A drone's 8 kg battery tray slides on two runners, one design for both sides. Datum: the middle screw, at the groove's mid-height; x outward, y forward.
- The tray's floor rests on top, 4 mm above the datum. Three M3 screws come down at y = 0 and ±105. The floor is 264 mm long.
- The aluminium rail runs from y = −126 to 126. Its groove is 8.5 mm high. It opens at x = 7.5 and ends at x = 11.7. At the tail its mouth flares to 10.3 mm, over 6 mm.
- The tray goes in forwards, by hand, up to 3 mm high or low.
- A 4 mm spring pin in the rail points inward and reaches x = 7.5; it can retract by 5 mm. It must lock the tray at home, where it stands at y = −89. It must also catch the tray 180 mm out, and let it back in without being pulled.

A hard landing puts 670 N on each runner. No grease; dust. 400 a year.

Acetal runs dry on aluminium, and at 400 a year it is milled from sheet rather than moulded. The runner is 8 mm thick, which fills the height under the floor and leaves 0.5 mm of play in the groove. It reaches 4 mm into the groove. Without the nose, the flare and the pin's two notches, about 850 mm² bear there, so a hard landing presses it with 0.8 MPa.

The front 15 mm tapers to 3 mm thick and draws in by 5 mm at the side. The nose's tip stands 1 mm clear of the rail's face; 3 mm further back, where it enters the flared mouth, it is 4 mm thick. A centred tray can thus be 3.1 mm high or low and still enter.

The pin works on the outer edge. At y = −89 a slot, 5 mm wide and 7 mm deep, locks it both ways. At y = 93 stands the square face of a saw tooth: with the tray 180 mm out, the pin meets it and stops the tray. On the way in, a 14 mm ramp lifts the pin out again.

The section is the same above and below its middle, so the runner turned over fits the left side.

The model, in FreeCAD:

```python
"""Tray runner. The right one, about its middle, which lies 3 mm outward of the brief's datum. The latch drops into the notch at home, and into the saw tooth at the out-stop, whose ramp lifts it again on the way in."""

import math
import FreeCAD as App
import Part
from FreeCAD import Vector

LATCH_Y = -89
LATCH_PIN_D = 4
LATCH_STROKE = 5
RUNNER_W = 17
RUNNER_T = 8
RUNNER_L = 258
RUNNER_SCREW_X = -3
RUNNER_SCREW_YS = (-105, 0, 105)
NOSE_L = 15
NOSE_T = 3
NOSE_IN = 5
OUT_STOP, RAMP_L = 180, 14  # the latch catches the drawn tray here, until it is pulled again


def rounded(*corners):
    """A flat face through corners (x, y, radius)."""
    points = [Vector(x, y, 0) for x, y, radius in corners]
    starts, ends, edges = [], [], []
    for i, (x, y, radius) in enumerate(corners):
        p = points[i]
        u = (points[i - 1] - p).normalize()
        v = (points[(i + 1) % len(points)] - p).normalize()
        half = u.getAngle(v) / 2
        setback = radius / math.tan(half)
        starts.append(p + u * setback)
        if i:
            edges.append(Part.LineSegment(ends[-1], starts[-1]).toShape())
        ends.append(p + v * setback)
        if radius:
            middle = p + (u + v).normalize() * (radius / math.sin(half) - radius)
            edges.append(Part.Arc(starts[-1], middle, ends[-1]).toShape())
    edges.append(Part.LineSegment(ends[-1], starts[0]).toShape())
    return Part.Face(Part.Wire(edges))


def runner_side():
    """The runner from the side (y, z), with its tapered nose."""
    y, z = RUNNER_L / 2, RUNNER_T / 2
    corners = [(-y, -z), (y - NOSE_L, -z), (y, -NOSE_T / 2), (y, NOSE_T / 2), (y - NOSE_L, z), (-y, z), (-y, -z)]
    return Part.Face(Part.makePolygon([Vector(0, *c) for c in corners]))


x, y, notch, catch = RUNNER_W / 2, RUNNER_L / 2, LATCH_PIN_D + 1, LATCH_Y + OUT_STOP + LATCH_PIN_D / 2
root = x - LATCH_STROKE - 1.5
bottom, up = Vector(0, 0, -RUNNER_T / 2), Vector(0, 0, RUNNER_T)

outline = rounded((-x, -y, 2), (x, -y, 2), (x, catch - notch - RAMP_L, 5), (root, catch - notch, 2.1), (root, catch, 2.1), (x, catch, 0),
                  (x, y - NOSE_L, 5), (x - NOSE_IN, y, 2), (-x, y, 2))
runner = outline.translated(bottom).extrude(up)

# the notch, round at its inner end and open at the runner's side
reach, r = LATCH_STROKE - 0.5, notch / 2
low, high = Vector(x - reach, LATCH_Y - r, 0), Vector(x - reach, LATCH_Y + r, 0)
inner_end = Part.Arc(high, Vector(x - reach - r, LATCH_Y, 0), low).toShape()
sides = Part.makePolygon([low, Vector(x + reach, LATCH_Y - r, 0), Vector(x + reach, LATCH_Y + r, 0), high])
slot = Part.Face(Part.Wire([inner_end] + sides.Edges))
runner = runner.cut(slot.translated(bottom * 2).extrude(up * 2))

runner = runner.common(runner_side().translated(Vector(-x, 0, 0)).extrude(Vector(RUNNER_W, 0, 0)))

holes = [Part.makeCylinder(1.5, 2 * RUNNER_T, Vector(RUNNER_SCREW_X, screw_y, -RUNNER_T)) for screw_y in RUNNER_SCREW_YS]
runner = runner.cut(holes)

result = runner.removeSplitter()
Part.show(result)
```
